Technicians reach the pump and the electronics inside a trailer's back beam through two equal openings. Each needs a removable cover.

- Opening: 500 mm wide, 240 mm high, 15 mm corners, in a flat 5 mm steel wall.
- Tapped M5 holes, from the opening's centre: 0 and ±230 mm sideways, each 132 mm above and below.
- Next fitting below: 190 mm under the centre. The neighbouring opening's centre is 800 mm away.
- The cover carries no load beyond a hand leaning on it. It faces a loading bay, so nothing may snag a passing box.
- One person takes it off and holds it with one hand.
- Dust and splashes, indoors.
- 80 a year.

A flat sheet is enough, and it leaves only low screw heads to pass the boxes. At 2 mm thick it weighs about 2.4 kg, so one hand can hold it while the other turns the last screw.

The sheet is 530 x 288 mm. It laps the opening by 15 mm at the sides and by 24 mm above and below, where the screws are. That puts each screw 12 mm from the opening and 12 mm from the cover's edge. The 12 mm corners have no points to catch a sleeve.

Six 5.5 mm holes fit the tapped pattern, with screws every 230 mm along both long edges. The short edges have none; over 240 mm the sheet stays flat by itself.

S235 is laser-cut, its edges are broken at the bench because bare hands hold it, and it is powder-coated. There is no bending or welding.

The part in build123d (millimetres):

```python
"""Hatch cover."""

import math
from build123d import *

CLEAR = {3: 3.4, 4: 4.5, 5: 5.5, 6: 6.6, 8: 9, 10: 11, 12: 13.5, 16: 17.5}
EDGE_BREAK, OPENING_D = 0.3, 30  # smaller holes lie under screws and fittings
HATCH_W = 500
HATCH_H = 240
HATCH_SCREWS = [(y, z) for y in (-230, 0, 230) for z in (-132, 132)]


def outline(*corners):
    """A face through corners (u, v) or (u, v, radius)."""
    points, turns, edges = [Vector(c[:2]) for c in corners], [], []
    for k, (p, corner) in enumerate(zip(points, corners)):
        r = corner[2] if len(corner) > 2 else 0
        a, b = (points[k - 1] - p).normalized(), (points[(k + 1) % len(points)] - p).normalized()
        half = math.radians(a.get_angle(b)) / 2
        turns.append((p + a * r / math.tan(half), p + (a + b).normalized() * (r / math.sin(half) - r), p + b * r / math.tan(half)) if r else (p,))
    for turn, after in zip(turns, turns[1:] + turns[:1]):
        if len(turn) > 1:
            edges.append(Edge.make_three_point_arc(*turn))
        if (after[0] - turn[-1]).length > 1e-6:
            edges.append(Edge.make_line(turn[-1], after[0]))
    face = Face(Wire(edges))
    return face if face.normal_at().Z > 0 else -face


def panel(u0, u1, v0, v1, radius=0):
    return outline((u0, v0, radius), (u1, v0, radius), (u1, v1, radius), (u0, v1, radius))


def holes(plane, points, d, depth=None):
    with Locations(*[plane.location * Pos(*p) for p in points]):
        Hole(d / 2, depth)


def break_edges(sheet, t, holes_over=OPENING_D):
    """Chamfers the outline and the openings of a sheet of that thickness, on both of its faces."""
    broad = [f for f in sheet.faces() if 2 * f.area > t * sum(e.length for e in f.edges())]
    rims = [e for f in broad for e in f.edges() if not e.is_closed or 2 * e.radius > holes_over]
    chamfer([e for e in rims if rims.count(e) == 1], EDGE_BREAK)


broken = True

with BuildPart() as cover:
    extrude(panel(-HATCH_W / 2 - 15, HATCH_W / 2 + 15, -HATCH_H / 2 - 24, HATCH_H / 2 + 24, 12), 2)
    holes(Plane.XY, HATCH_SCREWS, CLEAR[5])
    if broken:
        break_edges(cover, 2)

result = cover.part
```
